- Job: the underwater half of a 1.15 m electric survey boat. It must float 39 kg in calm water with its upper joint dry.
- Datum: stem x = 0, lowest point z = 0, centreline y = 0.
- Deck: bonded on a flat joint at z = 157, 1,150 long and 534 wide, and located by two 3 mm dowels at x = 1142, y = ±200.
- Two thrusters: axes at y = ±138, z = 50, ducts 96 across. Each needs a flat ceiling at z = 100, 66 wide from x = 855 and 82 wide from x = 941 to 1111, with a window 132.6 × 58.6, corners R15.3, centred at x = 1034, and six M4 screws at x = 949, 1007 and 1091, 35 to either side of the axis.
- Echo sounder housing: spigot 52 across, at x = 665 on the centreline, looking straight down.
- A drain fitting with an M12 thread, low in the stern.
- Fresh and salt water, sun, grounding on gravel.
- 100 a year, with little money for tooling.

At 100 a year with cheap tooling, I vacuum form the shell from ASA sheet, which stands sun and salt, and rout the openings. The wall is 2.5 mm after forming, and the sheet must start thicker: at the thrusters the shell measures about 920 mm round from lip edge to lip edge, drawn from 534 mm of flat sheet, so it thins 1.7 times and 2.5 mm takes at least 4.3 mm. I order 5 mm sheet, which leaves 2.9 mm on average; corners come out thinner, so the first shell is to be gauged at the keel edges and the tunnel roofs.

The thrusters need tunnels, so the shell becomes a centre hull between two side hulls. The side hulls reach down only to z = 57. The centre hull carries most of the weight: behind the bow it swells to a flat keel 140 wide, which also gives the sounder a level seat. About 42 litres lie below the joint, against the 39 needed.

The shell must leave its tool in one straight pull, so the tunnel walls lean 8 degrees, the transom 10 and the outer sides 12. Keel edges get 9 mm radii. A flat lip all round takes the adhesive. The dowel holes are 2.9 mm for a press fit, the sounder's hole is 52.6, and the drain's is 12.2.

The part in build123d (millimetres):

```python
"""Bottom shell."""

import functools
from math import cos, radians, sin, tan
from build123d import *

LENGTH, HALF_BEAM, SHEER_Z, LIP = 1150, 267, 157, 12
TIP_X, KNUCKLE, SHOULDER_X, BOW_R = -13, (245, 228), 500, 1300
TIP_R, KNUCKLE_R, SHOULDER_R, LIP_CORNER_R = 36, 50, 600, 3
DECK_WALL, BOTTOM_WALL, ROOT_R = 2.1, 2.5, 2
LIP_PINS = [(1142, side * 200) for side in (-1, 1)]
LIP_PIN_L = 6
LIP_PIN_SEAT = 2.9
DECK_Z = 305
POLE_X = 665
FITTING_HOLE = 12.2
BOTTOM_DRAFT, CHINE_R = 12, 9
BOTTOM_STERN_X, TRANSOM_DRAFT, TRANSOM_R = 1131, 10, 8
SIDE_KEEL = [(243, SHEER_Z), (261, 116), (507, 67), (619, 57), (LENGTH, 57)]  # profile of the side hulls
ROOF_Z, TUNNEL, TUNNEL_DRAFT, ROOF_R = 100, [(200, 140), (1200, 200)], 8, 4  # the tunnels widen aft, where their roofs lie under water
ROOF_X, ROOF_RISE, ROOF_BLEND_R = 420, 12, 150  # ahead of this the roofs rise to the bow
FOREFOOT_Z = 30
KEEL_X, KEEL_BLEND_R, KEEL_HALF, RUN_ANGLE = (300, 520), 500, 78, 1.5  # abaft the bow the centre hull deepens and swells, to float the payload
WATERLINES = [(-5, 102, 7, 130, 9, 295, 570), (FOREFOOT_Z, 76, 14, 125, 19, 285, 555), (85, 44, 16, 230, 51, 305, 530), (SHEER_Z, 23, 18, 340, 94, 400, 520)]
FLARE = (1.2, 1.15, 1.09, 1.08)  # a wall measured level at each waterline, across the bow's flare
DRAIN_Z = 20
FLOOR_Z = ROOF_Z + BOTTOM_WALL
THRUSTER_X = 1015
THRUSTER_Y = 138
ROOF_HOLES = [(x, side * 35) for x in (-66, -8, 76) for side in (-1, 1)]
SPREADER_Z = (-44, 82)
SPREADER_W = 52
SPREADER_R = 12
MOUNT_COLLAR = 3
WELL_SPIGOT_D = 52
WELL_HOLE = WELL_SPIGOT_D + 0.6
CLEARANCE = {3: 3.4, 4: 4.5, 6: 6.6}
DOWN = (Align.CENTER, Align.CENTER, Align.MAX)


def near(shapes, *points):
    """The vertex, edge or face nearest to each point."""
    return [min(shapes, key=lambda shape: shape.distance_to(point)) for point in points]


def drill(d, depth):
    """A hole down from each current location."""
    Cylinder(d / 2, depth, align=DOWN, mode=Mode.SUBTRACT)


def sheer_plan(inset, stern_x):
    with BuildSketch() as plan:
        with BuildLine():
            RadiusArc((TIP_X, 0), KNUCKLE, BOW_R)
            Polyline(KNUCKLE, (SHOULDER_X, HALF_BEAM), (stern_x + inset, HALF_BEAM), (stern_x + inset, 0))
            mirror(about=Plane.XZ)
        make_face()
        if inset:
            offset(amount=-inset, kind=Kind.INTERSECTION)
    return plan.sketch


def lip_outline():
    with BuildSketch() as lip:
        add(sheer_plan(0, LENGTH))
        for x, r in ((TIP_X, TIP_R), (KNUCKLE[0], KNUCKLE_R), (SHOULDER_X, SHOULDER_R), (LENGTH, LIP_CORNER_R)):
            fillet(lip.vertices().filter_by_position(Axis.X, x - 1, x + 1), r)
    return lip.sketch


def uprights(part, x):
    """The corners of a shell's wall that meet the sheer near x."""
    return [e for e in part.edges() if e.bounding_box().size.Z > 8 and abs(min(e.vertices(), key=lambda v: abs(v.Z - SHEER_Z)).X - x) < 20]


def flange(height, inside):
    """A shell's lip; for the room inside it, the plate beyond the joint."""
    with BuildPart() as plate:
        with BuildSketch(Plane.XY.offset(SHEER_Z)):
            if inside:
                with Locations((LENGTH / 2, 0)):
                    Rectangle(LENGTH + 40, 2 * HALF_BEAM + 40)
            else:
                add(lip_outline())
        extrude(amount=-8 * height if inside else height)
    return plate.part


LIP_PIN_PLACES = [Location((*at, SHEER_Z + DECK_WALL)) for at in LIP_PINS]
DRAIN_PLACE = Location((BOTTOM_STERN_X - (SHEER_Z - DRAIN_Z) * tan(radians(TRANSOM_DRAFT)), 0, DRAIN_Z), (0, 90 + TRANSOM_DRAFT, 0))


def centre_half_width(z, inset):
    """Of the centre hull, abaft its swell."""
    return KEEL_HALF + z * tan(radians(TUNNEL_DRAFT)) - inset / cos(radians(TUNNEL_DRAFT))


def waterline(z, stem, nose_r, shoulder_x, shoulder_half, swell_x, full_x, wall, flare):
    """A round nose, a bow arc, a straight run, the swell and the parallel body, each tangent to the next."""
    shoulder, run, inset, half = Vector(shoulder_x, shoulder_half), Vector(1, 0).rotate(Axis.Z, RUN_ANGLE), wall * flare, centre_half_width(z, wall)
    swell, ease = shoulder + run * (swell_x - shoulder_x), (full_x - swell_x) / 3
    inward, nose = Vector(run.Y, -run.X), Vector(stem + nose_r, 0)
    gap = nose - shoulder
    bow_r = (gap.length ** 2 - nose_r ** 2) / (2 * (gap.dot(inward) - nose_r))
    centre = shoulder + inward * bow_r
    starboard = [centre + (nose - centre).normalized() * (bow_r - inset), *[p + inward * inset for p in (shoulder, swell, swell + run * ease)],
                 *[Vector(x, half) for x in (full_x - ease, full_x, LENGTH)]]
    port = [Vector(p.X, -p.Y) for p in starboard[::-1]]
    with BuildSketch(Plane.XY.offset(z)) as outline:
        with BuildLine():
            ThreePointArc(port[6], (stem + inset, 0), starboard[0])
            RadiusArc(*starboard[:2], bow_r - inset)
            Line(*starboard[1:3])
            Bezier(*starboard[2:6])
            Polyline(*starboard[5:], *port[:2])
            Bezier(*port[1:5])
            Line(*port[4:6])
            RadiusArc(*port[5:], bow_r - inset)
        make_face()
    return outline.sketch


def centre_hull(inset):
    with BuildPart() as hull:
        loft([waterline(*row, inset, flare) for row, flare in zip(WATERLINES, FLARE)])
        with BuildSketch(Plane.XZ) as profile:
            knees = [(KEEL_X[0], FOREFOOT_Z + inset), (KEEL_X[1], inset)]
            Polygon((0, DECK_Z), (0, FOREFOOT_Z + inset), *knees, (LENGTH + 10, inset), (LENGTH + 10, DECK_Z), align=None)
            fillet(near(profile.vertices(), *knees), KEEL_BLEND_R)
        extrude(amount=HALF_BEAM, both=True, mode=Mode.INTERSECT)
        fillet(near(hull.edges(), *[(THRUSTER_X, side * KEEL_HALF, 0) for side in (-1, 1)]), CHINE_R - inset)
    return hull.part


def side_hulls(inset):
    """Both side hulls, and the tunnel roof that joins them."""
    with BuildPart() as tunnel:
        with BuildSketch(Plane.XY.offset(SHEER_Z)):
            grow = inset / cos(radians(TUNNEL_DRAFT)) - (SHEER_Z - ROOF_Z) * tan(radians(TUNNEL_DRAFT))
            Polygon(*[(x, side * (y + grow)) for side in (-1, 1) for x, y in TUNNEL[::-side]], align=None)
        extrude(amount=SHEER_Z, dir=(0, 0, -1), taper=-TUNNEL_DRAFT)
        with BuildSketch(Plane.XZ) as roof:
            knee = Vector(ROOF_X + inset * tan(radians(ROOF_RISE / 2)), ROOF_Z + inset)
            Polygon((0, 10), (2 * LENGTH, 10), (2 * LENGTH, knee.Y), knee, (0, knee.Y + knee.X * tan(radians(ROOF_RISE))), align=None)
            fillet(near(roof.vertices(), knee), ROOF_BLEND_R - inset)
        extrude(amount=HALF_BEAM, both=True, mode=Mode.INTERSECT)
        fillet(near(tunnel.edges(), *[(THRUSTER_X, side * TUNNEL[1][1], ROOF_Z) for side in (-1, 1)]), ROOF_R + inset)
    with BuildPart() as walls:
        with BuildSketch(Plane.XY.offset(SHEER_Z)):
            ahead = Vector(KNUCKLE) * 1.5 - Vector(SHOULDER_X, HALF_BEAM) * 0.5
            half = [(ahead.X, ahead.Y), (SHOULDER_X, HALF_BEAM), (LENGTH + 60, HALF_BEAM)]
            Polygon(*[(x, -y) for x, y in half], *half[::-1], align=None)
            offset(amount=-LIP - 1 - inset / cos(radians(BOTTOM_DRAFT)), kind=Kind.INTERSECTION)
        extrude(amount=SHEER_Z - 10, dir=(0, 0, -1), taper=BOTTOM_DRAFT)
        fillet(uprights(walls.part, SHOULDER_X), SHOULDER_R - inset)
    with BuildPart() as hulls:
        with BuildSketch(Plane.XZ) as profile:
            above = Vector(SIDE_KEEL[0]) * 2 - Vector(SIDE_KEEL[1])
            Polygon(above, *SIDE_KEEL[1:], (LENGTH, above.Y), align=None)
            for corner, r in zip(SIDE_KEEL[1:4], (12, 150, 150)):
                fillet(near(profile.vertices(), corner), r)
            if inset:
                offset(amount=-inset)
        extrude(amount=HALF_BEAM, both=True)
        add(walls.part, mode=Mode.INTERSECT)
        add(tunnel.part, mode=Mode.SUBTRACT)
        soles = [face for face in hulls.faces().filter_by(Plane.XY) if face.center().Z < SIDE_KEEL[2][1]]
        fillet([e for face in soles for e in face.edges() if e.length > 200], CHINE_R - inset)
    return hulls.part


@functools.cache
def bottom_body(inset):
    """The bottom's outer form, or with its wall as inset the room inside."""
    rake = radians(TRANSOM_DRAFT)
    with BuildPart() as bottom:
        add(side_hulls(inset))
        add(centre_hull(inset))
        split(bisect_by=Plane((BOTTOM_STERN_X, 0, SHEER_Z), z_dir=(-cos(rake), 0, sin(rake))).offset(inset))
        fillet(near(bottom.edges(), *[(THRUSTER_X, side * centre_half_width(ROOF_Z, inset), ROOF_Z + inset) for side in (-1, 1)]), ROOF_R + inset)
        transom = near(bottom.faces(), (BOTTOM_STERN_X, 0, ROOF_Z))[0]
        fillet([e for e in transom.edges() if e.center().Z < SHEER_Z - 1], TRANSOM_R - inset)
        add(flange(-BOTTOM_WALL, inset))
        fillet(near(bottom.faces(), (LENGTH - 5, 0, SHEER_Z - BOTTOM_WALL - 1))[0].inner_wires()[0].edges(), ROOT_R + inset)
    return bottom.part


def spreader_outline(grow):
    with BuildSketch() as outline, Locations((sum(SPREADER_Z) / 2, 0)):
        RectangleRounded(SPREADER_Z[1] - SPREADER_Z[0] + 2 * grow, SPREADER_W + 2 * grow, SPREADER_R + grow)
    return outline.sketch


def roof_windows():
    return [Pos(THRUSTER_X, side * THRUSTER_Y) * spreader_outline(MOUNT_COLLAR + 0.3) for side in (-1, 1)]


ROOF_SCREWS = [(THRUSTER_X + x, side * THRUSTER_Y + y) for side in (-1, 1) for x, y in ROOF_HOLES]

with BuildPart() as bottom:
    add(bottom_body(0))
    add(bottom_body(BOTTOM_WALL), mode=Mode.SUBTRACT)
    for window in roof_windows():  # for the thrusters' mounts
        extrude(Pos(0, 0, ROOF_Z) * window, amount=5, both=True, mode=Mode.SUBTRACT)
    with Locations(*[(x, y, FLOOR_Z) for x, y in ROOF_SCREWS]):
        drill(CLEARANCE[4], BOTTOM_WALL)
    with Locations(*LIP_PIN_PLACES):
        drill(LIP_PIN_SEAT, LIP_PIN_L)
    with Locations((POLE_X, 0, 5)):  # for the sounder well
        drill(WELL_HOLE, 8)
    with Locations(DRAIN_PLACE * Pos(0, 0, 3)):
        drill(FITTING_HOLE, 8)

result = bottom.part
```
